On top of a robot's head, a lid has to close the space over a lidar and hold a loose lamp ring down on its plate. From the top face of that 3 mm aluminium plate, the ring is 14 mm high, 119 mm in the bore and 126 mm outside; within it lie a circuit ring 98 mm across and 3.2 mm high, and the lidar's box, 65 mm square and 38 mm high. Three post screws with 7.6 mm heads stand at 55 mm radius, at 28°, 90° and 152°. The lid is outdoors in running shocks, must come off from above for service, and is needed 20 times a year.

The lid is a round box, 135 mm across and 35 mm high above the lamp ring. Its underside is 46 mm above the plate, which leaves 8 mm over the lidar. A spigot of 118.7 mm drops 3 mm into the ring and centres it. The rim, 2 mm thick, presses it down through a strip of soft silicone sponge, 3 mm wide and 1.5 mm thick, that is stuck under the rim round the spigot. The columns' feet stand 14.8 mm below the rim, so the strip is squeezed to 0.8 mm on the 14 mm ring. A rim that only touched the ring would leave it to rattle with feet printed 0.1 mm too long; with feet 0.3 mm too long, the strip is still squeezed by 0.4 mm.

The screws must reach the plate past the circuit ring and inside the lamp ring, between 49 and 59.5 mm radius. Three columns, 8.6 mm thick, stand there at 54.2 mm and at 60°, 180° and 300°, clear of the post screws. That leaves 0.9 mm to the circuit ring and 1 mm to the lamp ring. At 53.5 mm only 0.2 mm would be left to the circuit ring, no more than an M3 screw's play in its 3.4 mm hole, so a column could land on the circuit ring's edge. The plate's designer is asked to put the three M3 threads at 54.2 mm too. M3 screws go down inside them from above and clamp only the lowest 5 mm, so short screws do.

The side wall is 2 mm. Deep columns inside a thin closed shell suit powder printing in black PA12, which needs neither a mould nor supports.

CAD program (CadQuery, mm):

```python
"""Head cap. z = 0 is the underside of the 3 mm plate; the plate's top face, on which the columns stand, is at z = 3."""

import cadquery as cq

PRINT_FIT = 0.3
LEAD_IN = 0.5
CLEARANCE = 3.4
HEAD_D = 5.5

CROWN_T = 3
RING_D = 126
RING_H = 14
CAP_D = 135
CAP_H = 35
RIM_GAP = 0.8  # from the lamp ring up to the rim: a sponge strip, 1.5 thick, is squeezed into it

SCREW_CIRCLE = 108.4
GRIP = 5


def make_head_cap():
    lamp, r, spigot = CROWN_T + RING_H, CAP_D / 2, (RING_D - 7 - PRINT_FIT) / 2
    rim, top = lamp + RIM_GAP, lamp + CAP_H

    shell = (
        cq.Workplane("XZ")
        .polyline([
            (0, top - 1), (34, top - 1), (35, top),
            (r - 2.5, top), (r, top - 2.5),
            (r, rim + 1), (r - 1, rim),
            (spigot, rim),
            (spigot, lamp - 3 + LEAD_IN), (spigot - LEAD_IN, lamp - 3),
            (spigot - 2, lamp - 3), (spigot - 2, rim + 2),
            (r - 2, rim + 2),
            (r - 2, top - 4), (r - 3, top - 3),
            (0, top - 3),
        ])
        .close()
        .revolve(360, (0, 0), (0, 1))
    )
    columns = (
        cq.Workplane("XY", origin=(0, 0, CROWN_T))
        .polarArray(SCREW_CIRCLE / 2, 60, 360, 3)
        .circle(4.3)
        .extrude(top - 2 - CROWN_T)
    )
    return (
        shell.union(columns)
        .faces(">Z")
        .workplane(origin=(0, 0, top))
        .polarArray(SCREW_CIRCLE / 2, 60, 360, 3)
        .cboreHole(CLEARANCE, HEAD_D + 0.6, RING_H + CAP_H - GRIP)
    )


result = make_head_cap()
```
